Please design the carrier for a machine's control panel. It lies on a sloping desk over a 200 × 78 mm opening and holds keypad, display and circuit board as one unit that comes out from the front. Datum: centre of the opening.
- Desk: M3 nuts at (±107.5, ±30).
- Membrane keypad, self-adhesive, 206 × 90, centred on the front. Its tail goes back at (65, 0) and needs 30 × 5.
- Display, centred at (−57, 10): M3 holes 75 × 31 apart; its bezel is 71 × 24 and stands 7.6 above its board. It is read through the keypad's clear window, 64.5 × 17, centred over it.
- Circuit board behind, 170 × 72: M3 at x −80, 0 and 80, y ±31.

Fingers press the keys all day; the room is dry. 150 a year.

The keypad is glued on, so the front must be flat, with no screw head under it. I use 2 mm aluminium 5052, laser-cut and powder coated, 224 × 94 mm. That overlaps the opening by 12 mm at the ends and 8 mm above and below.

Only the four fixing screws come through the front. They sit outside the keypad's edge, so the whole unit lifts out without peeling anything. Board and display hang on standoffs pressed into the plate, flush with its front and hidden by the keypad.

The display's window is 66 × 18 mm, larger than the keypad's clear window by 0.75 mm at each end and 0.5 mm above and below. The bezel doesn't enter it: with 10 mm standoffs measured from the front face, the bezel ends 0.4 mm behind the plate's back, so the membrane lies flat. A 30 × 5 mm slot lets the keypad's tail through.

A 72 × 25 mm window would take the bezel itself and bring the display 2 mm forward, but its corners would lie 3.7 mm from the centres of the display's four standoffs. An M3 self-clinching standoff needs about 6 mm, or the edge bulges and the grip suffers. The smaller window leaves 8.3 mm.

The model, in CadQuery:

```python
"""Keypad plate."""

import cadquery as cq

DISPLAY_WINDOW = (66, 18)  # the bezel stays behind it, so that the display's standoffs have metal round them
TAIL_AT = (65, 0)
TAIL_SLOT = (30, 5)
KEYPAD_PLATE = (224, 94)
KEYPAD_T = 2
KEYPAD_SCREWS = [(x, y) for x in (-107.5, 107.5) for y in (-30, 30)]
DISPLAY_AT = (-57, 10)
DISPLAY_HOLES = [(x, y) for x in (-37.5, 37.5) for y in (-15.5, 15.5)]  # 16 x 2 module, 75 x 31
BOARD_HOLES = [(x, y) for x in (-80, 0, 80) for y in (-31, 31)]
CLEAR = {2.5: 2.9, 3: 3.4, 4: 4.5, 5: 5.5, 6: 6.6, 8: 9}
CLINCH = {3: 4.2, 4: 5.4, 5: 6.4, 6: 8.7}  # holes for self-clinching nuts and standoffs


def around(centre, offsets):
    return [(centre[0] + x, centre[1] + y) for x, y in offsets]


window = (
    cq.Workplane("XY")
    .center(*DISPLAY_AT)
    .rect(*DISPLAY_WINDOW)
    .extrude(KEYPAD_T)
    .edges("|Z")
    .fillet(1)
)

plate = (
    cq.Workplane("XY")
    .rect(*KEYPAD_PLATE)
    .extrude(KEYPAD_T)
    .edges("|Z")
    .fillet(3)
    .cut(window)
    .faces(">Z")
    .workplane(origin=(0, 0, 0))
    .pushPoints([TAIL_AT])  # the membrane's tail
    .slot2D(*TAIL_SLOT)
    .cutThruAll()
    .pushPoints(KEYPAD_SCREWS)
    .hole(CLEAR[3])
    .pushPoints(BOARD_HOLES + around(DISPLAY_AT, DISPLAY_HOLES))  # clinch standoffs
    .hole(CLINCH[3])
)

result = plate
```
